Branches drag over a driverless tool carrier as it works along hedges. Something must fend them off before they reach the control box, the beacon and the air cleaner. Measure from the machine's middle, the drive axle's line and the ground.

- It stands in two foot plates, at points 342 mm to each side and 126 mm behind the axle. The plates lie from 361 to 370 mm high.
- The things to guard begin 228 mm behind the axle and reach about 925 mm high.
- The hood's walls end 144 mm behind the axle, and it is 802 mm high. Its skirts flare out below them: their rear corners lie 164 mm behind the axle, 279 mm from the middle and 627 mm high. Frame and lift cylinders fill the space up to 270 mm from the middle, below 660 mm.
- Keep the top under 1,050 mm.
- Take 1 kN rearward at the middle of the top.
- We make 150 machines a year, with one each.

One bent tube gives smooth corners that branches slide off, with no joint at the top. I use S355 tube of 31.75 × 2.4 mm with two bends of 75 mm radius, each about 81°. All of it lies in one plane, so it can be bent without twisting the tube between bends.

The legs stand 684 mm apart at the feet and draw in to 496 mm at the corners, which clears the frame on the way up. The hoop leans back about 7°, so it passes behind the rear edge of the hood's walls. Lower down, its legs pass outside the skirts' rear corners, with only about 4 mm to spare. Its top is at 950 mm, about 25 mm above the highest thing it guards.

A push of 1 kN at the top bends each leg at its foot with 500 N × 564 mm = 282 N m. The tube's section modulus is 1,511 mm³, so the stress is 187 N/mm², about half of the steel's yield.

CAD program (CadQuery, mm):

```python
"""Hoop."""

import cadquery as cq


def both_sides(half):
    """The right half of an outline, and its mirror image."""
    return [*half, *[(-x, *rest) for x, *rest in reversed(half)]]


T5 = 4.76
T13 = 12.7
TUBE = 31.75
TUBE_WALL = 2.4
ENGINE_Z = 341
ENGINE_SHIM = 1
RAIL_TOP = ENGINE_Z - ENGINE_SHIM - T5
HOOP_FOOT, HOOP_TOP, HOOP_R, HOOP_SEAT = (342, 126), (248, 197, 934), 75, 4  # its legs splay out, and it leans back
HOOP_FOOT_Z = RAIL_TOP + 2 * T13


def bent_tube(points, radius):
    points = [cq.Vector(*p) for p in points]
    path = cq.Wire.makePolygon(points).fillet(radius)
    return (
        cq.Workplane(cq.Plane(origin=points[0], normal=points[1] - points[0]))
        .circle(TUBE / 2)
        .circle(TUBE / 2 - TUBE_WALL)
        .sweep(path)
    )


HOOP_PATH = both_sides([(*HOOP_FOOT, HOOP_FOOT_Z + HOOP_SEAT), HOOP_TOP])


def make_hoop():
    return bent_tube(HOOP_PATH, HOOP_R)


result = make_hoop()
```
